Lower centre plate of a six-rotor drone. It ties the arm roots together and distributes battery power. Datum: the aircraft's axis, x right, y forward.
- Six arms at 30, 90, 150, 210, 270 and 330 degrees. Each stands on two posts at radius 104, 10.5 mm either side of its centreline, with M2.5 screws from below. Each pulls outward with up to 40 N.
- Landing gear below: two aluminium plates, 134 x 28 mm and centred on (0, ±48), lie flat against the underside; M3 screws at (±50, ±57) and (±56, ±39), 150 N in all on landing.
- Power: 11.1 V, 61 A in a climb, 10 A of it to each arm. Two thick leads arrive beside the 60 degree line, 10 mm apart and centred 5.5 mm to its left looking outward, and need tying near radius 76.
- Two thin leads drop through near (41, 2) and (40, 9).
- A regulator at (-70, 0), 10 x 39 mm, and a radio at (0, -58), 26 x 30 mm, are tied down.
- Outdoor use; 10,000 a year.

The plate has to carry both load and current, so I make it a circuit board: 1.6 mm FR4 with copper on both faces, etched and routed. A metal or carbon plate would need a separate harness. The outline is a six-pointed star, with a tab under each arm that narrows to 31 mm at its end, at radius 110.

Two rings of curved slots, at radii 57 and 41, take out weight, and the inner slot on the right lets the two thin leads through. Each ring has five slots, not six: the 60 degree direction stays solid, because the full 61 A enters there and needs unbroken copper.

Arm screws get 2.9 mm holes. The gear points get 4.2 mm holes for broaching nuts, so that its screws go in from below without a spanner above. Three 4 mm holes at radius 76 take the main leads' ties, and pairs of narrow slots hold the ties of the regulator and radio.

The artwork keeps the copper away from metal. The gear's nuts and screws join the top face to the aluminium plates below, and the arm screws also pass from face to face, so with copper right up to the holes, worn lacquer could short the battery and start a fire. I therefore leave an 8 mm circle free of copper round every gear and arm hole, on both faces. That is 1.25 mm all round the 5.5 mm nuts and 1.75 mm round the 4.5 mm heads of the arm screws. Where the underside rests on the gear plates it carries only the negative pole, so positive pads above them have no plated holes.

The part in build123d (millimetres):

```python
"""Lower plate. The power distribution board."""

import math
from build123d import *

M25_CLEAR = 2.9
PLATE_NUT_HOLE = 4.2
ARM_AZIMUTHS = [30, 90, 150, 210, 270, 330]
PLATE_T = 1.6
LOWER_TAB = [(80.5, -21.6, 18), (110, -15.5, 1.5), (110, 15.5, 1.5), (80.5, 21.6, 18)]
SLOT_RINGS = [(57, 38, 8), (41, 34, 6)]  # radius, angle, width
SLOT_AZIMUTHS = [0, 120, 180, 240, 300]
MAIN_AZIMUTH = 60
MAIN_Y = 5.5
MAIN_TIE_R = 76
MAIN_TIE_PITCH = 10
POST_X = 104
POST_Y = 10.5
TIE_W = 3.6
GEAR_BOLTS = [(-50, 9), (50, 9), (-56, -9), (56, -9)]
LEG_Y = 48
REGULATOR_X, REGULATOR, REGULATOR_TIE_Y = -70, (10, 39, 27), 14
RADIO_TIE_Y = -68
RADIO = (26, 30, 14)


def turned(x, y, degrees):
    c, s = math.cos(math.radians(degrees)), math.sin(math.radians(degrees))
    return (x * c - y * s, x * s + y * c)


def outline(corners):
    """A face from corners (x, y) or (x, y, radius)."""
    points, arcs = [Vector(c[0], c[1]) for c in corners], []
    for k, corner in enumerate(corners):
        here, radius = points[k], corner[2] if len(corner) > 2 else 0
        back, on = (points[k - 1] - here).normalized(), (points[(k + 1) % len(points)] - here).normalized()
        half = math.radians(back.get_angle(on)) / 2
        if radius:
            reach = radius / math.tan(half)
            arcs.append((here + back * reach, here + (back + on).normalized() * (radius / math.sin(half) - radius), here + on * reach))
        else:
            arcs.append((here, None, here))
    edges = []
    for (start, middle, end), following in zip(arcs, arcs[1:] + arcs[:1]):
        if middle is not None:
            edges.append(Edge.make_three_point_arc(start, middle, end))
        if (following[0] - end).length > 1e-6:
            edges.append(Edge.make_line(end, following[0]))
    face = Face(Wire(edges))
    return face if face.normal_at().Z > 0 else outline(corners[::-1])


# The artwork leaves an 8 mm circle free of copper round each of these holes, on both faces, and only the negative pole lies on the gear plates
POST_HOLES = [(POST_X, -POST_Y), (POST_X, POST_Y)]
GEAR_HOLES = [(s * x, s * (LEG_Y + y)) for s in (1, -1) for x, y in GEAR_BOLTS]


def star(tab):
    return outline([(*turned(x, y, a), r) for a in ARM_AZIMUTHS for x, y, r in tab])


def on_every_arm(points):
    return [turned(x, y, a) for a in ARM_AZIMUTHS for x, y in points]


with BuildPart() as plate:
    with BuildSketch():
        add(star(LOWER_TAB))
        for radius, angle, width in SLOT_RINGS:
            for azimuth in SLOT_AZIMUTHS:
                SlotArc(Edge.make_circle(radius, start_angle=azimuth - angle / 2, end_angle=azimuth + angle / 2), width, mode=Mode.SUBTRACT)
        with Locations(*on_every_arm(POST_HOLES)):
            Circle(M25_CLEAR / 2, mode=Mode.SUBTRACT)
        with Locations(*GEAR_HOLES):
            Circle(PLATE_NUT_HOLE / 2, mode=Mode.SUBTRACT)
        with Locations(*[turned(MAIN_TIE_R, MAIN_Y + k * MAIN_TIE_PITCH, MAIN_AZIMUTH) for k in (-1, 0, 1)]):  # for the main lead's ties
            Circle(4 / 2, mode=Mode.SUBTRACT)
        with Locations(*[(s * (RADIO[0] / 2 + 1), RADIO_TIE_Y) for s in (-1, 1)]):  # for the radio's tie
            SlotCenterToCenter(TIE_W + 0.4, 2, rotation=90, mode=Mode.SUBTRACT)
        with Locations((REGULATOR_X, 0)), GridLocations(REGULATOR[0] + 2, 2 * REGULATOR_TIE_Y, 2, 2):  # for the regulator's ties
            SlotCenterToCenter(TIE_W + 0.4, 2, rotation=90, mode=Mode.SUBTRACT)
    extrude(amount=PLATE_T)

result = plate.part
```
